- Closes the back of a wing's inner panel and carries the flap's hinges.
- Datum: the panel's root leading edge; x outward, y aft, z up.
- Panel: 447 mm long, constant section. The skins' inner faces lie at z 15.4 and −6.1 at y 181.5, and at 14.9 and −5.8 at y 184.5. Both are bonded to the part.
- Hinge brackets: three, with webs 3 mm wide and 7 high, centred on z 4 and starting at x 40, 225 and 405. They pass through from the front, and their feet, 17 × 7 mm, bear at y 181.5 and are bonded there.
- The flap's nose reaches forward to y 186.
- Each bracket pulls or pushes with up to 50 N.
- 24 a year; one shape should serve both wings.

Everything here lies in one plane, so a flat web is enough: 3 mm birch plywood, laser-cut. It bonds well to the skins, costs no tool, and turned over it serves the other wing.

It is 447 mm long and about 20.4 tall. The height is taken at the aft face, where the skins are closest, less 0.15 mm of glue at each edge, so the square-cut edges fit without bevelling.

Three slots, 3.2 × 7.2 mm, pass the bracket webs with 0.1 mm of play a side. About 7 mm of wood stays above each slot and 6 below.

If 50 N pulls on one foot and only the wood beside the slot under that foot resists, it bends at 50 × 20.4 / 4 = 255 N mm over 13.8 × 3² / 6 = 21 mm³, or 12 MPa. That is low for birch plywood along its face grain, which bears over 40 MPa, but across it a three-ply sheet may break at about 10. So the web must be cut with its face grain upright, across its length. A push is held by the glue under the foot, at 50 / (13.8 × 7) = 0.5 MPa, which is little. The aft face ends 1.5 mm ahead of the flap's nose.

The model, in OpenSCAD:

```openscad
/* Inner rear spar, drawn flat: x is the brief's x, y is its z, and z runs forward from the aft face, at the brief's y 184.5. */

$fn = 96;

RIB_T = 3;
INNER_L = 447;
FLAP_HINGE_Z = 4;
FLAP_LUGS = [40, 225, 405];
LUG_R = 3.5;
WEB_Y = [-5.683, 14.683];  // between the wing's lower and upper skins
PLAY = 0.1;                // around each lug
eps = 0.01;

module lug_window(x) {
    translate([x - PLAY, FLAP_HINGE_Z - LUG_R - PLAY, -eps])
        cube([RIB_T + 2 * PLAY, 2 * (LUG_R + PLAY), RIB_T + 2 * eps]);
}

module rear_spar() {
    difference() {
        translate([0, WEB_Y[0], 0])
            cube([INNER_L, WEB_Y[1] - WEB_Y[0], RIB_T]);
        for (x = FLAP_LUGS)
            lug_window(x);
    }
}

rear_spar();
```
